Please close the open ends of the engraver's hollow bridge beam. A motor and a ball screw lie inside, and chips and coolant mist must stay out. The spindle's 220 V lead also runs through the beam's left end. The beam is earthed, and a metal cover must be earthed through it. The beam's end face is 95 deep and 90 high. It has four M3 threads, 8 deep, on a rectangle 83 x 52 centred on that face. Nothing else touches the cover, and it carries no load beyond a knock from a hand or a workpiece.

At rest, the cover is the widest point of the machine. There are 28 mm to spare beyond each end of the beam, but people reach past it, so nothing should catch a sleeve. It comes off when the drive is serviced. We need 200 a year.

With no load to carry, this is a flat sheet piece. At 200 a year a laser cuts it without tooling, and a moulded cap would never repay its mould. The outline is the beam's own 95 x 90, with 1 mm corners, so the edges lie flush.

Sheet 3 mm thick is chosen for the screws. An M3 countersunk head needs about 1.7 mm of depth, which leaves more than 1 mm of metal under it, and the outer face stays smooth for sleeves. The four holes are drilled and countersunk in a jig on the 83 x 52 rectangle. 5052 aluminium doesn't rust in the mist, and powder coat covers all of it but the four countersinks. These are masked, so that the screws' heads bear on bare metal and earth the cover through the beam's threads. Coated there too, the cover could turn live if the 220 V lead came loose or chafed through. Four screws free it for service.

CAD program (FreeCAD, mm):

```python
"""End cover."""

import FreeCAD as App
import Part
from FreeCAD import Vector

CLEARANCE = {3: 3.4, 4: 4.5, 5: 5.5, 6: 6.6, 8: 9}
COUNTERSINK = 2.24  # times the screw's diameter, ISO 10642
BEAM_H = 90
BEAM_D = 95
END_COVER_T = 3
BEAM_FRONT = 12


def countersunk(size, point, depth):
    """A cutter for a countersunk screw of that size, down from a point on the top face."""
    radius = CLEARANCE[size] / 2
    sink_radius = COUNTERSINK * size / 2
    down = Vector(0, 0, -1)
    hole = Part.makeCylinder(radius, depth, point, down)
    sink = Part.makeCone(sink_radius, radius, sink_radius - radius, point, down)  # 90 degrees
    return hole.fuse(sink)


def grid(across, along):
    return [(u, v) for u in across for v in along]


def pair(half, about=0):
    return (about - half, about + half)


BEAM_FEET_Y = pair(BEAM_D / 2 - BEAM_FRONT / 2, BEAM_D / 2)
END_SCREWS_Z = 26

part = Part.makeBox(BEAM_D, BEAM_H, END_COVER_T, Vector(-BEAM_D / 2, -BEAM_H / 2, -END_COVER_T))
corners = [e for e in part.Edges if e.BoundBox.ZLength > END_COVER_T / 2]
part = part.makeFillet(1, corners)

for x, y in grid([y - BEAM_D / 2 for y in BEAM_FEET_Y], pair(END_SCREWS_Z)):
    part = part.cut(countersunk(3, Vector(x, y, 0), END_COVER_T))

result = part.removeSplitter()
Part.show(result)
```
